This is the connection on top of a prosthetic foot, on which the leg's receiver is clamped by four set screws that pull it upward with 9 kN. Above the datum, its foot, it follows the modular adult size: 11 mm high, 16 mm across the top, four faces inclined 14 degrees. Below, it is anchored in an aluminium body whose front face is 13 mm ahead of the axis at 18 mm depth and rakes back 13 degrees from there; the body needs a 2 mm wall. An M10 bolt, preloaded with 20 kN, comes in from the rear 28.5 mm below the datum, and may be used. Each step bends the connection with up to 207 N m, twice that at the rated load, in sweat; 1,000 a year.

Set screws bite on the faces and the leg bends the part at every step, so I use 420 stainless steel, turned, milled on four faces, hardened and ground.

A spigot 36 mm deep anchors it. If the receiver passed no bending to the body, the neck, 12.4 mm across, would see 207,000 / 307 = 674 MPa, because its rounded corners and the M5 thread leave it a section modulus of 307 mm³. The set screws' pull adds 9,000 / 134 = 67 MPa. The hardened steel bears these 741 MPa once; whether it bears them at every step, in sweat, is for the test to show. The rated load doubles the bending and makes 1,415 MPa, about where this steel yields, so it belongs in the test too.

Only the upper part, down to 15.5 mm, is a press fit, 0.02 mm over size. Below it a 15 mm pilot slips into its bore and does not stretch the thin front wall. Its last 4.5 mm taper to 13 mm, as the body's front rakes.

The M10 screws into a thread across the pilot, so the pyramid can neither turn nor pull out. The pilot runs on 7.5 mm past the bolt's axis. An M5 thread in the top takes a puller.

The model, in CadQuery:

```python
"""Pyramid."""

from math import radians, tan
import cadquery as cq

SHANK_TOP = -13.5
CHAMFER = 0.4
END_DISTANCE = 15
UPPER = dict(z=SHANK_TOP - END_DISTANCE, d=10, pitch=1.5, length=40, flats=16, head=6.4, hole=10.5, washer=(10.5, 18))
COLLAR_D = 20
PYRAMID_W, PYRAMID_H, PYRAMID_ANGLE = 16, 11, 14
NECK_R, FLARE_R, FLAT_FOOT = 1, 3, 0.5
CROWN_D, BELLY_D, BELLY_Z, BELLY_R = 15.4, 18.6, 8, 5
COLLAR_L, COLLAR_PLAY, COLLAR_ANGLE = 2.5, 0.1, 28
SPIGOT_D, SPIGOT_TIGHT, SPIGOT_R, SPIGOT_STEP = 16, 0.02, 0.8, -15.5
PILOT_D, PILOT_PLAY, PILOT_OVER = 15, 0.02, 7.5                        # it runs on so far past the upper bolt's axis
PILOT_TIP_D, PILOT_LEAD = 13, 4.5   # its end tapers as the adapter's front rakes, so that the wall there stays 2 thick
SPIGOT_END = UPPER["z"] - PILOT_OVER
SPIGOT_LEAD = 1.5
TOP_SCREW = dict(d=5, pitch=0.8, length=10, head=11.2, key=3)          # ISO 10642 M5 x 10, A4-80: it closes the thread for a puller
TOP_SINK, TOP_TAP, TOP_DRILL = 0.1, 12, 14.5

COLLAR_R, SPIGOT_HALF, PILOT_HALF = (COLLAR_D - COLLAR_PLAY) / 2, (SPIGOT_D + SPIGOT_TIGHT) / 2, (PILOT_D - PILOT_PLAY) / 2
FACE_SLOPE, COLLAR_SLOPE = tan(radians(PYRAMID_ANGLE)), tan(radians(COLLAR_ANGLE))

# the neck is where the belly's underside meets the collar's sloping top
NECK_Z = COLLAR_SLOPE * (COLLAR_R - BELLY_D / 2 + BELLY_Z * FACE_SLOPE) / (1 + COLLAR_SLOPE * FACE_SLOPE)
BELLY = (BELLY_D / 2, BELLY_Z)
NECK = (COLLAR_R - NECK_Z / COLLAR_SLOPE, NECK_Z)
SPIGOT_ROOT = (SPIGOT_HALF, -COLLAR_L)
PILOT_TOP = (PILOT_HALF, SPIGOT_STEP - SPIGOT_LEAD)

profile = cq.Sketch().polygon([
    (0, SPIGOT_END),
    (PILOT_TIP_D / 2, SPIGOT_END),
    (PILOT_HALF, SPIGOT_END + PILOT_LEAD),
    PILOT_TOP,
    (SPIGOT_HALF, SPIGOT_STEP),
    SPIGOT_ROOT,
    (COLLAR_R - CHAMFER, -COLLAR_L),
    (COLLAR_R, CHAMFER - COLLAR_L),
    (COLLAR_R, 0),
    NECK,
    BELLY,
    (CROWN_D / 2, PYRAMID_H),
    (0, PYRAMID_H),
    (0, SPIGOT_END),
])
for (x, z), radius in ((BELLY, BELLY_R), (NECK, NECK_R), (SPIGOT_ROOT, SPIGOT_R), (PILOT_TOP, 2 * SPIGOT_R)):
    profile = profile.reset().vertices(cq.selectors.NearestToPointSelector((x, z, 0))).fillet(radius)
profile.reset()

pyramid = cq.Workplane("XZ").placeSketch(profile).revolve(360, (0, 0, 0), (0, 1, 0))

# the four faces on which the receiver's set screws bear
flat = (
    cq.Sketch()
    .polygon([
        (PYRAMID_W / 2 + FACE_SLOPE, PYRAMID_H + 1),
        (PYRAMID_W / 2 - (PYRAMID_H - FLAT_FOOT) * FACE_SLOPE, FLAT_FOOT),
        (COLLAR_D, FLAT_FOOT),
        (COLLAR_D, PYRAMID_H + 1),
        (PYRAMID_W / 2 + FACE_SLOPE, PYRAMID_H + 1),
    ])
    .vertices("<X")
    .fillet(FLARE_R)
    .reset()
)
flat_cutter = cq.Workplane("XZ").placeSketch(flat).extrude(COLLAR_D, both=True)
for turn in range(0, 360, 90):
    pyramid = pyramid.cut(flat_cutter.rotate((0, 0, 0), (0, 0, 1), turn))

# tapped for the upper shank bolt
pyramid = pyramid.cut(
    cq.Workplane("XZ", origin=(0, 0, UPPER["z"])).circle(UPPER["d"] / 2).extrude(PILOT_D, both=True)
)

pyramid = (
    pyramid
    .faces(">Z").workplane(origin=(0, 0, PYRAMID_H))
    .cskHole(TOP_SCREW["d"], TOP_SCREW["head"] + 2 * TOP_SINK, 90, TOP_TAP)
    .faces(">Z").workplane(origin=(0, 0, PYRAMID_H))
    .hole(TOP_SCREW["d"] - TOP_SCREW["pitch"], TOP_DRILL)
)

result = pyramid
```
